Thirty of these a year. An adjuster block slides from the rear into a dovetail channel on a prosthetic hand's forearm shell. In use the tendons pull it forward against the channel's closed end. When they are slack, nothing keeps it from sliding back out, and that is this piece's job. It sees only handling loads and knocks.

The rear face of the block's foot slopes back at 45 degrees as it rises. Datum is the line where that face would meet the rail's base, x to the rear, z up. The channel is 28.2 mm wide at its floor (z = 0.2), 25 mm at the top (z = 3.6), and open at the rear. From x = 20 to 24.3 each side is 1.2 mm wider. The block's housing covers the channel up to x = 23, with its underside at z = 3.8. Behind it the heads of five adjuster screws overhang the channel up to x = 25.9, from z = 5.3 upward.

A parent must be able to take the piece out with pliers, without breaking it.

The clip must slide in under the housing, lock by itself and come out again. It is a flat PLA fork, printed solid, so that its legs bend along the layers.

Its front bar is cut at 45 degrees to lie against the foot. Two legs, 2.5 mm thick and 19 mm long, run back along the channel with 0.3 mm of play. Each ends in a ramped barb that springs into the wider part of the channel and catches by 0.9 mm. Bending a leg that far strains it by about 1.5 × 2.5 × 0.9 / 19² = 0.9%.

An arm from each leg's end leads inward to a tab. The tabs reach x = 26.5, which is 3.5 mm behind the housing, where long-nose pliers can pinch them from the rear, with their tips under the screw heads. A post between them stops each after 1.1 mm. That is enough to free the barb, and it keeps the legs from being overbent.

CAD program (build123d, mm):

```python
"""Retaining clip. Lies in the rail behind the block's foot; the barbs of its two legs spring into notches.
The brief's datum line lies at x = FOOT_TO here, so every x is 50 mm more than in the brief; z is the same."""

from build123d import *

SIDE_PLAY = 0.3
RAIL_H = 3.6
DOVETAIL_HALF, DOVETAIL_UNDERCUT, DOVETAIL_FLOOR, DOVETAIL_LAND = 12.5, 1.6, 0.2, 0.7
FOOT_TO = 50
CLIP_L, CLIP_BAR, CLIP_LEG, CLIP_BARB, CLIP_RAMP = 24, 5, 2.5, 1.2, 4
CLIP_TAB_Y, CLIP_TAB_L, CLIP_GIVE = 5, 2.5, 1.1


def across(x):
    return Plane.YZ.offset(x)


def dovetail(x, grow=0.0, low=DOVETAIL_FLOOR, high=RAIL_H + 1):
    """Section of the rail's channel, grown sideways. Upright lands blunt its corners and lips to more than a bead."""
    neck, foot = DOVETAIL_HALF + grow, DOVETAIL_HALF + grow + DOVETAIL_UNDERCUT
    flank = [(foot, low), (foot, DOVETAIL_FLOOR + DOVETAIL_LAND), (neck, RAIL_H - DOVETAIL_LAND), (neck, high)]
    with BuildSketch(across(x)) as section:
        Polygon(*flank, *[(-y, z) for y, z in reversed(flank)], align=None)
    return section.sketch


FOOT_END = Plane((FOOT_TO, 0, 0), z_dir=(1, 0, -1))

catch = FOOT_TO + CLIP_L
with BuildPart() as clip:
    loft([dovetail(x, grow - SIDE_PLAY, high=RAIL_H - 0.2) for x, grow in ((FOOT_TO + 1, 0), (catch - CLIP_RAMP, 0), (catch, CLIP_BARB))], ruled=True)
    extrude(dovetail(FOOT_TO + CLIP_BAR, -SIDE_PLAY - CLIP_LEG, low=0), amount=CLIP_L, mode=Mode.SUBTRACT)
    split(bisect_by=FOOT_END)
    # Tabs that pliers pinch to free it, and a post between them that keeps the legs from being overbent
    with BuildSketch(Plane.XY.offset(DOVETAIL_FLOOR)):
        with Locations((catch - CLIP_LEG, CLIP_TAB_Y)):
            Rectangle(CLIP_LEG, DOVETAIL_HALF + CLIP_BARB / 2 - CLIP_TAB_Y, align=Align.MIN)
            Rectangle(CLIP_LEG + CLIP_TAB_L, CLIP_LEG, align=Align.MIN)
        mirror(about=Plane.XZ)
        with Locations((catch, 0)):
            Rectangle(CLIP_L - CLIP_BAR, 2 * (CLIP_TAB_Y - CLIP_GIVE), align=(Align.MAX, Align.CENTER))
    extrude(amount=RAIL_H - 2 * DOVETAIL_LAND)

result = clip.part
```
